Background: a long tubular drive shaft slopes down to a universal joint on a travelling roof washer. A short end piece must connect the tube to the joint.

Requirements:
- Joint hub: bore 25 mm, 29 mm deep, with an 8 mm cross hole 15 mm from the bore's floor.
- Shaft tube: drawn mild steel with no bead inside, 32 mm outside, 1.5 mm wall, cut square, with a 5 mm drain hole 19 mm from this end that must stay open. It must run true with the joint.
- Torque: 65 N m steady, 170 N m peak when the machine's other side slips, in both directions, at up to 18.5 rpm. This is the torque in the level shafts beyond the joints.
- Joint angle: 30 degrees, here and at the shaft's other end. The shaft's two forks must lie in line, or the speed turns uneven. The far fork is set by the flats of a square sleeve on the tube's other end.
- The joint must come off the shaft for replacement. The tube need not come off this part.
- Outdoors, with rain and wash water.
- 60 a year.

The tube side is permanent and the joint side must come apart, so I weld one and pin the other. S235 bar welds readily to the steel tube, and the piece is turned in two chuckings.

The joint end is 24.98 mm in diameter and 34 mm long. With 1 mm left at the bore's floor, the hub ends 6 mm before the rim. An 8 mm cross hole, 14 mm from the end, takes a spring pin. At 30 degrees the joint makes the torque in this piece swing, at the peak up to 170 / cos 30° = 196 N m. Peak shear across that hole is 196,000 / 2,235 mm³ = 88 MPa, and this steel yields in shear near 135. A quarter turn on, the torque is down to 147 N m, or 66 MPa, but the joint also bends the piece with 170 × sin 30° = 85 N m. If all of that reaches the hole, it adds 85,000 / 701 mm³ = 121 MPa. Together they make √(121² + 3 × 66²) = 166 MPa, against a yield of 235.

The rim is 32 mm across and 4 mm thick, level with the tube's outside, and gives the weld solid metal beside a 1.5 mm wall. A 28.8 mm spigot, 15 mm long, enters the 29 mm bore and centres the tube before welding. It leaves the piece free to turn, so the cross hole must be set square to a flat of the sleeve at the tube's other end before the weld is tacked. The sleeve still fits its square bar in two ways: with the two forks in line, or a quarter turn out, where the speed is most uneven. So the shaft is put together with the forks in line, and sleeve and bar are punch-marked there for every later refit.

The piece is powder coated after welding. The joint's seat is masked and greased, since a coating there would spoil the fit.

The part in CadQuery (millimetres):

```python
"""Cardan stub. z runs from its joint end, which lies 1 mm off the bore's floor, toward the tube."""

import cadquery as cq

SHAFT_D, SHAFT_PLAY = 25, 0.02  # an h7 seat for the joint's bore
STOP_D = 8
YOKE_SEAT = 29
YOKE_PIN = 44
CARDAN_D, CARDAN_WALL, STUB_SEAT, STUB_RIM, STUB_SPIGOT = 32, 1.5, 34, 4, 15
SPLINE_FROM = YOKE_SEAT + 1
CARDAN_PIN = YOKE_PIN - SPLINE_FROM
SEAT_R, LEAD = (SHAFT_D - SHAFT_PLAY) / 2, 1
SPIGOT_R = CARDAN_D / 2 - CARDAN_WALL - 0.1
STUB_END = STUB_SEAT + STUB_RIM + STUB_SPIGOT

OUTLINE = [  # radius and length along the axis, from one end round the outside to the other
    (0, 0),
    (SEAT_R - LEAD, 0),
    (SEAT_R, LEAD),
    (SEAT_R, STUB_SEAT),
    (CARDAN_D / 2, STUB_SEAT),
    (CARDAN_D / 2, STUB_SEAT + STUB_RIM),
    (SPIGOT_R, STUB_SEAT + STUB_RIM),
    (SPIGOT_R, STUB_END - LEAD),
    (SPIGOT_R - LEAD, STUB_END),
    (0, STUB_END),
]

stub = cq.Workplane("XZ").polyline(OUTLINE).close().revolve(360, (0, 0, 0), (0, 1, 0))
pin_hole = cq.Workplane("YZ").center(0, CARDAN_PIN).circle(STOP_D / 2).extrude(SHAFT_D, both=True)

result = stub.cut(pin_hole)
```
